Two of these posts stand on a jewellery box's front, 3,000 a year in all, and hold a sliding pin that locks the lid. The pin's shank is 3.1 mm, with a sprung bead that must close to 3.2 mm to pass; it runs sideways along the seam, 6 mm out from the brass plate below the seam on which the post is mounted. The lid's own post, 4 mm wide, comes down on the middle line, and this post's outer face is 7 mm from that line. M2 screws come through the plate at 7 and 13 mm below the seam and stand 3.2 mm proud. A second plate, level with the first, begins 0.2 mm above the seam and moves with the lid. A 1 mm cord that keeps the pin from being lost is tied to the post. Lifting the lid may put 20 N on one post.

The post must reach across the seam to surround the pin, yet stay clear of the lid's plate. I cut it from 4 mm brass C260, which leaves 1 mm to the lid's post.

The eye is 3.2 mm, the size the bead closes to, and has at least 2.4 mm of metal around it. The post is 20 mm long and stands 10 mm out, with R3 outer corners. Its foot bears only from 2 mm below the seam; above that it is cut back by 1 mm, so the lid's plate passes freely.

A 20 N lift pries with 20 × 6 = 120 N·mm about the heel. The screws are 5 and 11 mm from it, so the farther one takes 120 × 11 / (11² + 5²) = 9 N. Threads are tapped 4.5 mm deep in 6 mm holes, so the screws cannot bottom. The 1.5 mm cord hole lies farther out than the ends of those holes.

The part in CadQuery (millimetres):

```python
"""Lock post."""

import cadquery as cq

POST_T, POST_OUT, POST_H, POST_R = 4, 10, 20, 3
POST_RELIEF = 1
POST_HEEL = 2
EYE_D = 3.2
EYE_OUT = 6
EYE_RIM = 4
SCREW_D = 2
SCREW_Z = (7, 13)
TAP_DEPTH, TAP_DRILL, TAP_DRILL_DEPTH = 4.5, 1.6, 6
CORD_HOLE = 1.5
CORD_AT = (10, 7.5)


def post_blank():
    """The post; beyond the seam, x = 0, it stands clear of the other plate."""
    relief = (
        cq.Workplane("XY")
        .polyline([(-EYE_RIM, 0), (POST_HEEL, 0), (POST_HEEL / 2, POST_RELIEF), (-EYE_RIM, POST_RELIEF)])
        .close()
        .extrude(POST_T, both=True)
    )
    return (
        cq.Workplane("XY", origin=(-EYE_RIM, 0, 0))
        .box(POST_H, POST_OUT, POST_T, centered=(False, False, True))
        .edges("|Z and >Y")
        .fillet(POST_R)
        .cut(relief)
    )


eye = EYE_D
cords = [CORD_AT]
screws = [(x, 0) for x in SCREW_Z]

top = cq.Workplane("XY", origin=(0, 0, POST_T / 2))
outside = cq.Workplane("XZ")  # the post's foot, y = 0, which bears on the plate

result = (
    post_blank()
    .copyWorkplane(top)
    .pushPoints([(0, EYE_OUT)])
    .hole(eye)
    .copyWorkplane(top)
    .pushPoints(cords)
    .hole(CORD_HOLE)
    .copyWorkplane(outside)
    .pushPoints(screws)
    .hole(SCREW_D, TAP_DEPTH)
    .copyWorkplane(outside)
    .pushPoints(screws)
    .hole(TAP_DRILL, TAP_DRILL_DEPTH)
)
```
